At both ends of its stroke, a gripper's piston must land softly, 1 mm short of the cylinder's cover. The stop sits around a 12 mm rod in a recess of that cover, 19 mm across and 2 deep from the cover's face, with a groove 20 across and 1 wide at its bottom, and it must stay there by itself when the piston leaves. It takes 264 N at 0.7 MPa after impacts at 100 mm/s, in greased air from -20 to +70 °C, and must let air reach the middle of a piston that rests on it; 8,000 are used a year.

An elastic ring that snaps into a groove suits moulding, and 8,000 a year justifies a small two-plate mould. TPU is tough enough for repeated impacts and elastic enough to fit by hand.

The ring is 18.8 outside, 13 inside and 3 thick, so it clears the rod and stands 1 mm out of its recess. A bead at the back, 19.8 across and 0.8 thick, is squeezed by 0.4 on the radius through the 19 mm mouth and opens into the groove.

Four channels across the front face, 2 wide and 0.6 deep, lead air to the middle of a resting piston. They leave about 122 mm² of contact, so 264 N gives 2.2 MPa.

The part in build123d (millimetres):

```python
"""Bumper. z = 0 is the front face, where the piston lands, 1 mm outside the cover's face; z points into the recess."""

from build123d import *

BUMPER_D = 19
BUMPER_BORE = 13
BUMPER_T = 3
BUMPER_PLAY = 0.2
BEAD_D = 19.8
BEAD_T = 0.8
BUMPER_VENTS, BUMPER_VENT_W, BUMPER_VENT_DEPTH = 4, 2, 0.6  # let the air behind a seated piston
UP = (Align.CENTER, Align.CENTER, Align.MIN)
DOWN = (Align.CENTER, Align.CENTER, Align.MAX)

d = BUMPER_D - BUMPER_PLAY
with BuildPart() as bumper:
    Cylinder(d / 2, BUMPER_T, align=UP)
    with Locations((0, 0, BUMPER_T)):
        Cylinder(BEAD_D / 2, BEAD_T, align=DOWN)
    Cylinder(BUMPER_BORE / 2, BUMPER_T, align=UP, mode=Mode.SUBTRACT)
    with PolarLocations((d + BUMPER_BORE) / 4, BUMPER_VENTS, start_angle=45):
        Box(d - BUMPER_BORE, BUMPER_VENT_W, BUMPER_VENT_DEPTH, align=UP, mode=Mode.SUBTRACT)

result = bumper.part
```
